The motor in a rover's wheel drives three planets through this pinion, which runs in grease at 1,330 rpm and carries 2.5 N m, with peaks of 6 N m, in both directions. Measured from the rotor's end face, the planets reach from 1.5 to 13.5 mm; they have 36 teeth of module 1 with a 20 degree pressure angle, on centres 30 mm from the axis, and a fixed carrier begins at 15 mm. The rotor offers a 21 mm bore, 7.5 mm deep, to hold the pinion, and a stationary sleeve of 17 mm diameter runs through the middle. We need 300 a year.

The centre distance fixes the teeth: 2 x 30 - 36 = 24 at module 1. The peak of 6 N m at 12 mm radius is 500 N, or 167 N a planet. Over 12 mm of shared face that is about 41 MPa at the tooth root.

Wear decides the material, because each tooth meets three planets in every turn. I turn and hob 42CrMo4, then harden and temper it to 48 HRC. The seat is ground afterwards, since hardening moves it.

The seat is 21.04 mm, a 0.04 mm press fit that holds over 6.5 mm with retaining compound. It is smaller than the 21.5 mm root circle, so the hob can run out over it, and the ends of the teeth stop against the rotor's face. The 17.5 mm bore clears the sleeve by 0.25 mm and leaves 2 mm of steel below the teeth. The teeth end 1.5 mm short of the carrier.

The model, in CadQuery:

```python
"""Sun gear. Z runs along its axis toward the carrier, and the rotor's end face lies at z = 9.5 (BELL_FACE)."""

import math
import cadquery as cq

PRESS = 0.04
MODULE = 1
SUN_TEETH = 24
BACKLASH = 0.1
GEAR_TO = 23
SUN_SEAT = 21
BELL_FACE = 9.5


def gear_outline(plane, teeth, tip=1.0, root=1.25, backlash=BACKLASH):
    """Involute teeth of 20 degrees (ISO 53), the first on +X."""
    pitch_r, pressure = MODULE * teeth / 2, math.radians(20)
    base_r, tip_r, root_r = pitch_r * math.cos(pressure), pitch_r + tip * MODULE, pitch_r - root * MODULE

    def point(r, tooth, hand):
        roll = math.acos(min(1, base_r / r))
        half = (math.pi * MODULE / 2 - backlash) / (2 * pitch_r) + math.tan(pressure) - pressure - math.tan(roll) + roll
        angle = 2 * math.pi * tooth / teeth + hand * half
        return r * math.cos(angle), r * math.sin(angle)

    low = max(base_r, root_r)
    middle = (low + tip_r) / 2
    outline = plane.moveTo(*point(root_r, 0, -1))
    for k in range(teeth):
        if low > root_r:
            outline = outline.lineTo(*point(low, k, -1))
        outline = (
            outline.threePointArc(point(middle, k, -1), point(tip_r, k, -1))
            .threePointArc(point(tip_r, k, 0), point(tip_r, k, 1))
            .threePointArc(point(middle, k, 1), point(low, k, 1))
        )
        if low > root_r:
            outline = outline.lineTo(*point(root_r, k, 1))
        outline = outline.threePointArc(point(root_r, k + 0.5, 0), point(root_r, k + 1, -1))
    return outline.close()


gear = gear_outline(cq.Workplane("XY", origin=(0, 0, BELL_FACE)), SUN_TEETH).extrude(GEAR_TO - BELL_FACE)

sun = (
    cq.Workplane("XY", origin=(0, 0, BELL_FACE - 6.5))
    .circle((SUN_SEAT + PRESS) / 2)
    .extrude(6.5 + 1)
    .faces("<Z")
    .chamfer(0.3)
    .union(gear)
    .faces(">Z")
    .workplane(origin=(0, 0, GEAR_TO))
    .hole(17.5)
)

result = sun
```
